Three of these chambers, joined for good one above another, form a bench cabinet that keeps samples dry. Positions are from the chamber's centreline, mid-height and front rim.

- A sponge frame on the door, 221.5 × 172 mm outside and 5 mm wide, presses on the rim with 31 N.
- The door turns on 4 mm pins, on an upright axis 114.2 mm right, in the rim's plane. Its ears end 86.5 mm up and down; the pins reach 2.5 mm further.
- Two latch hooks, 3 mm thick, 47.5 mm up and down, each pull forward with 8 N on a round of 1.2 mm radius, centred 112.3 mm left and 13.7 mm forward.
- The latch's arms need the left side clear beyond 17.5 mm forward, from 23 to 52 mm up and down.
- Two loose shelves, 211 × 178 × 2 mm, slide in.
- 30 N rests on the floor for months.
- Contents stay visible; nothing may leak.
- 9,000 a year.

A seamless, clear box at 9,000 a year points to injection-moulded polycarbonate. The core leaves through the mouth, so the chamber tapers by 0.5 degrees, from 214.6 mm wide at the rim to 211.5 mm at the back, which still admits the shelf. Ribs on the side walls carry the shelves.

Walls are 3 mm: 30 N on the floor, taken as a beam, gives 1,600 / 270 = 6 MPa, safe for lasting load.

A collar widens the rim on the left, above and below, so that it backs the sponge out to its outer edge there; the sponge's inner 1.6 mm overhangs the mouth. From it a 2 mm hood runs forward over the door and down the left. It holds the upper hinge eye; a foot holds the lower one. Windows in the left wall leave rounded edges for the hooks, and notches clear the latch's arms.

Four lugs on top enter blind sockets under the next chamber, 3 mm deep, and are cemented. Neither they nor the hinge holes pierce the chamber.

CAD program (CadQuery, mm):

```python
"""Body.

x = 0 on the chamber's centreline, y = 0 at the front of the hood, z = 0 under the runners.
The brief's front rim is at y = 19, with y rising to the back, and its mid-height at z = 89.5.
"""

import math
import cadquery as cq

PITCH = 178.5
ROOM_W, ROOM_D, ROOM_H = 211.5, 180, 162  # at the back wall; takes the 211 x 178 x 2 shelf
WALL, DRAFT, CORNER_R, EDGE_R, GATE_D = 3, 0.5, 2.5, 0.5, 5
MOUTH_Y, MID_Z = 19, 89.5  # sealing rim, middle of the chamber
SLOPE = math.tan(math.radians(DRAFT))
MOUTH_W, MOUTH_H = ROOM_W + 2 * ROOM_D * SLOPE, ROOM_H + 2 * ROOM_D * SLOPE
DEPTH, SIDE_X, TOP_Z = MOUTH_Y + ROOM_D + WALL, MOUTH_W / 2 + WALL, MID_Z + MOUTH_H / 2 + WALL
FLOOR = cq.Location((0, MOUTH_Y, MID_Z - MOUTH_H / 2), (DRAFT, 0, 0))
RUNNER_T, HOOD_X, HOOD_T, COLLAR = 2.2, -113.5, 2, 2.5
RIB_Y, RIB_HEIGHTS, RIB_W, RIB_T = 22, (62, 118), 5.5, 4.3  # shelf ribs, at the back wall
LUG_X, LUG_YS, LUG_W, LUG_L, LUG_H, LUG_FIN = 92.5, (36, 173), 12, 26, 3, 1.7
SOCKET_WALL, SOCKET_LEDGE, CEMENT = 1.9, 1, 0.3
HINGE_X, HINGE_Y, EYE_R = 114.2, MOUTH_Y, 3.8
HINGE = (HINGE_X, HINGE_Y)
FOOT_X, FOOT_R = 99.5, 5
NOTCH_FROM, NOTCH_TO, NOTCH_DEPTH = 23, 52, 1.5
KEEPER_R, WINDOW_H = 1.2, 7  # the round that the hook bears on
KEEPER_X, KEEPER_Y = HOOD_X + KEEPER_R, 5.3
DOOR_H = 172
DOOR_T = 2.8
GASKET_T = 5
SQUEEZE = 1.6
DOOR_BACK = MOUTH_Y - GASKET_T + SQUEEZE
DOOR_FACE = DOOR_BACK - DOOR_T
THRUST = 0.5
PADDLE_H = 98
PADDLE_RIM = 3
HOOK_Z = (PADDLE_H - PADDLE_RIM) / 2
PIN_D = 4
PLAY = 0.2
FOOT_TOP = MID_Z - DOOR_H / 2 - THRUST  # carries the door
DOWN = (0, 0, -1)
FRONT = (0, -1, 0)
BACK = (0, 1, 0)


def facing(way, y, z=0):
    """A workplane that faces one way, with x to the right."""
    return cq.Workplane(cq.Plane(origin=(0, y, z), xDir=(1, 0, 0), normal=way))


def rounded(width, height, radius):
    """A rectangle with rounded corners."""
    return cq.Sketch().rect(width, height).vertices().fillet(radius)


def polar(radius, angle, centre=(0, 0)):
    """A point in plan, by its distance and direction from a centre."""
    a = math.radians(angle)
    return (centre[0] + radius * math.cos(a), centre[1] + radius * math.sin(a))


root = TOP_Z - WALL + 1  # lugs and sockets start within the sloping top and floor
lug = (
    cq.Workplane("XY", origin=(0, 0, root))
    .rect(LUG_W, LUG_L)
    .extrude(PITCH + LUG_H - root, taper=DRAFT)
    .faces(">Z")
    .edges("|X")
    .chamfer(1.5)
)
slots = (  # three slots, open upward
    facing(DOWN, 0, PITCH + LUG_H)
    .center(0, 2 * LUG_FIN)
    .rarray((LUG_W - LUG_FIN) / 3, 1, 3, 1)
    .rect((LUG_W - 4 * LUG_FIN) / 3, LUG_L)
    .extrude(PITCH + LUG_H - TOP_Z, taper=DRAFT)
)
lug = lug.cut(slots)

# The lug below bears on the socket's ledge
height = 2 * MID_Z - root
socket = (
    facing(DOWN, 0, height)
    .placeSketch(rounded(LUG_W + 2 * SOCKET_WALL, LUG_L + 2 * SOCKET_WALL, SOCKET_WALL))
    .extrude(height, taper=DRAFT)
)
for grow, depth in ((CEMENT, LUG_H), (-2 * SOCKET_LEDGE, height)):
    socket = socket.cut(
        cq.Workplane("XY").rect(LUG_W + grow, LUG_L + grow).extrude(depth, taper=DRAFT)
    )

# Hood and foot, which run out into the hinge's eyes
end_x = HINGE_X + 2 * EYE_R
hood = (
    facing(FRONT, MOUTH_Y)
    .moveTo(HOOD_X, 0)
    .rect(HOOD_T, PITCH, centered=False)
    .extrude(MOUTH_Y, taper=DRAFT)
)
for x, bottom, top in ((HOOD_X, PITCH - HOOD_T, PITCH), (FOOT_X, 0, FOOT_TOP)):
    hood = hood.union(
        facing(FRONT, MOUTH_Y)
        .moveTo(x, bottom)
        .rect(end_x - x, top - bottom, centered=False)
        .extrude(MOUTH_Y, taper=DRAFT)
    )
for bottom, top in ((0, FOOT_TOP), (PITCH - HOOD_T, PITCH)):
    hood = hood.union(
        facing(BACK, MOUTH_Y)
        .moveTo(SIDE_X - 1, -top)
        .rect(end_x - SIDE_X + 1, top - bottom, centered=False)
        .extrude(EYE_R, taper=DRAFT)
    )
plan = (
    cq.Workplane("XY")
    .moveTo(HOOD_X, 0)
    .lineTo(SIDE_X, 0)
    .lineTo(*polar(EYE_R, -25, HINGE))
    .threePointArc(polar(EYE_R, 30, HINGE), polar(EYE_R, 90, HINGE))
    .lineTo(HOOD_X, HINGE_Y + EYE_R)
    .close()
    .extrude(PITCH)
    .edges(cq.selectors.NearestToPointSelector((SIDE_X, 0, PITCH / 2)))
    .fillet(FOOT_R)
)
hood = hood.intersect(plan)

# Shell, with the collar that widens the sealing rim and carries the hood
body = (
    facing(BACK, MOUTH_Y, TOP_Z / 2 - CORNER_R)
    .placeSketch(rounded(2 * SIDE_X, TOP_Z + 2 * CORNER_R, CORNER_R))
    .extrude(DEPTH - MOUTH_Y, taper=DRAFT)
    .cut(cq.Workplane("XY").rect(3 * SIDE_X, 3 * DEPTH).extrude(-3 * CORNER_R))
    .faces(">Y")
    .edges("<Z")
    .fillet(CORNER_R)
)
body = body.union(facing(BACK, DEPTH, MID_Z).circle(GATE_D / 2).extrude(0.3))  # gate mark
body = body.union(
    facing(BACK, MOUTH_Y)
    .moveTo(HOOD_X, -PITCH)
    .rect(SIDE_X - HOOD_X, PITCH, centered=False)
    .extrude(COLLAR, taper=DRAFT)
)
# The fillet runs on around the shell's corners, in the angle with the collar
body = body.edges(
    cq.selectors.NearestToPointSelector((0, MOUTH_Y + COLLAR, TOP_Z))
).fillet(HOOD_T)
body = body.cut(
    facing(BACK, MOUTH_Y, MID_Z)
    .placeSketch(rounded(MOUTH_W, MOUTH_H, CORNER_R))
    .extrude(ROOM_D, taper=DRAFT)
)
# The chamber's back corners, and the edge of its mouth
back_wall = body.faces(cq.selectors.NearestToPointSelector((0, MOUTH_Y + ROOM_D, MID_Z))).val()
rim = body.faces("<Y").val()
body = body.newObject(back_wall.Edges() + rim.innerWires()[0].Edges()).fillet(EDGE_R)

# Underside, hollow between the runners. The collar stays as a sill, which props the floor's edge on the bench or the hood below
hollow_x = SIDE_X - RUNNER_T
body = body.cut(
    cq.Workplane(cq.Plane(FLOOR))
    .workplane(offset=-WALL - height)
    .polyline([
        (-hollow_x, COLLAR),
        (hollow_x, COLLAR),
        (hollow_x - DEPTH * SLOPE, COLLAR + DEPTH),
        (-hollow_x + DEPTH * SLOPE, COLLAR + DEPTH),
    ])
    .close()
    .extrude(height, taper=1)
)
body = body.union(hood)
body = body.cut(
    cq.Workplane("XY", origin=(HINGE_X, HINGE_Y, 0)).circle((PIN_D + PLAY) / 2).extrude(2 * MID_Z)
)

for side in (1, -1):
    # Notch for the latch's arm
    notch = (
        cq.Workplane("XY", origin=(0, 0, MID_Z + side * (NOTCH_FROM + NOTCH_TO) / 2))
        .polyline([
            (HOOD_X, 0),
            (HOOD_X + HOOD_T, 0),
            (HOOD_X + HOOD_T, NOTCH_DEPTH + 2.5),
            (HOOD_X + 0.7, NOTCH_DEPTH),
            (HOOD_X, NOTCH_DEPTH),
        ])
        .close()
        .extrude((NOTCH_TO - NOTCH_FROM) / 2, both=True)
    )
    inner_x = HOOD_X + HOOD_T
    window = (
        cq.Workplane("XY", origin=(0, 0, MID_Z + side * HOOK_Z))
        .moveTo(HOOD_X, KEEPER_Y)
        .threePointArc(
            (KEEPER_X, KEEPER_Y + KEEPER_R),
            (inner_x, KEEPER_Y + math.sqrt(KEEPER_R**2 - (inner_x - KEEPER_X) ** 2)),
        )
        .lineTo(inner_x, DOOR_FACE)
        .lineTo(HOOD_X, DOOR_FACE)
        .close()
        .extrude(WINDOW_H / 2, both=True)
    )
    body = body.cut(notch).cut(window)
    # Shelf ribs: they thin toward the mouth for the core's draft
    length = DEPTH - WALL - RIB_Y
    taper = length * SLOPE
    for z in RIB_HEIGHTS:
        rib = (
            cq.Workplane("XZ", origin=(side * (ROOM_W / 2 + (1 - RIB_W) / 2), DEPTH - WALL, z))
            .rect(RIB_W + 1, RIB_T)
            .workplane(offset=length)
            .center(side * taper, 0)
            .rect(RIB_W + 1, RIB_T - 2 * taper)
            .loft(ruled=True)
        )
        body = body.union(rib)

# Stacking lugs and their sockets
for x in (LUG_X, -LUG_X):
    for y in LUG_YS:
        body = body.union(lug.translate((x, y, 0))).union(socket.translate((x, y, 0)))

result = body
```
